We need the end side for a welding table, two per table and 600 a year. It closes the 1000 x 200 mm end between the two long sides and serves as a clamping face, also for joining tables.

From the middle of that end, with y up: the long sides, 25 thick, take up the outermost 25 mm left and right, and the 25 mm top plate takes the uppermost 25.

Clamping bolts grip 25 mm in bores of 28.00 to 28.05, chamfered to 31 at both ends. The bores sit at y = ±50 from x = -450 to 450 by 100, and at y = 0 from -400 to 400, all within 0.05. A stiffener lands at mid-length and can bring 7 kN. The legs stand at x = ±448. Expect spatter, damp and hammering.

Between its neighbours there is room for 950 x 175 mm, and the bolts ask for 25 mm of thickness. With 7 kN in the middle of an 896 mm span, the stress at the paired holes is about 18 MPa, so strength decides nothing here. I choose S355 because it welds readily.

This piece butts against three others: a long side at each end and the top plate above. Those three edges of the outer face are bevelled, 1.2 mm on the face and 2 mm deep. The lower edge stays square. The bevels are what is left of deeper vees once the face has been milled, so the seams end up flush and still hold.

The blank is flame cut with stock. Its outer face and 29 bores are finished on the welded, stress-relieved table, where all sides share one datum, and nitriding follows.

CAD program (CadQuery, mm):

```python
"""Short apron."""

import cadquery as cq

WIDTH = 1000
DEPTH = 200
PLATE = 25  # plate and aprons: the grip of a system 28 clamping bolt
GRID, BORE = 100, 28  # weld table system 28
MOUTH = 31  # chamfer at both ends of each bore; the clamping bolt locks on the inner one
VEE_DEPTH, VEE_W = 2, 1.2  # what milling leaves of each flank of a seam's vee; the weld that fills it flush is left out
APRON_H = DEPTH - PLATE
END_L = WIDTH - 2 * PLATE


def row(count):
    """Centred places at the grid's pitch."""
    return [(i - (count - 1) / 2) * GRID for i in range(count)]


def five_hole_pattern(length, width):
    """Holes in the middle of each grid square and at each crossing."""
    nx, ny = length // GRID, width // GRID
    return [(x, y) for less in (0, 1) for y in row(ny - less) for x in row(nx - less)]


def fixture_bore():
    """A system 28 bore through a wall that hangs under z = 0."""
    r, c = BORE / 2, (MOUTH - BORE) / 2
    return (
        cq.Workplane("XZ")
        .polyline([(0, 0), (0, -PLATE), (r + c, -PLATE), (r, c - PLATE), (r, -c), (r + c, 0)])
        .close()
        .revolve(360, (0, 0), (0, 1))
    )


length = END_L
side = WIDTH

bore = fixture_bore()
end = length / 2
top = (APRON_H - PLATE) / 2

# its ends butt against the long aprons
apron = (
    cq.Workplane("XZ", origin=(0, -PLATE / 2, 0))
    .polyline([
        (-end, -PLATE),
        (end, -PLATE),
        (end, -VEE_DEPTH),
        (end - VEE_W, 0),
        (-end + VEE_W, 0),
        (-end, -VEE_DEPTH),
    ])
    .close()
    .extrude(APRON_H / 2, both=True)
)
vee = (
    cq.Workplane("YZ")
    .polyline([(top - VEE_W, 0), (top, -VEE_DEPTH), (top, 0)])
    .close()
    .extrude(side / 2, both=True)
)
bores = (
    cq.Workplane("XY")
    .pushPoints(five_hole_pattern(side, DEPTH))
    .eachpoint(lambda loc: bore.val().moved(loc))
)

result = apron.cut(vee).cut(bores)
```
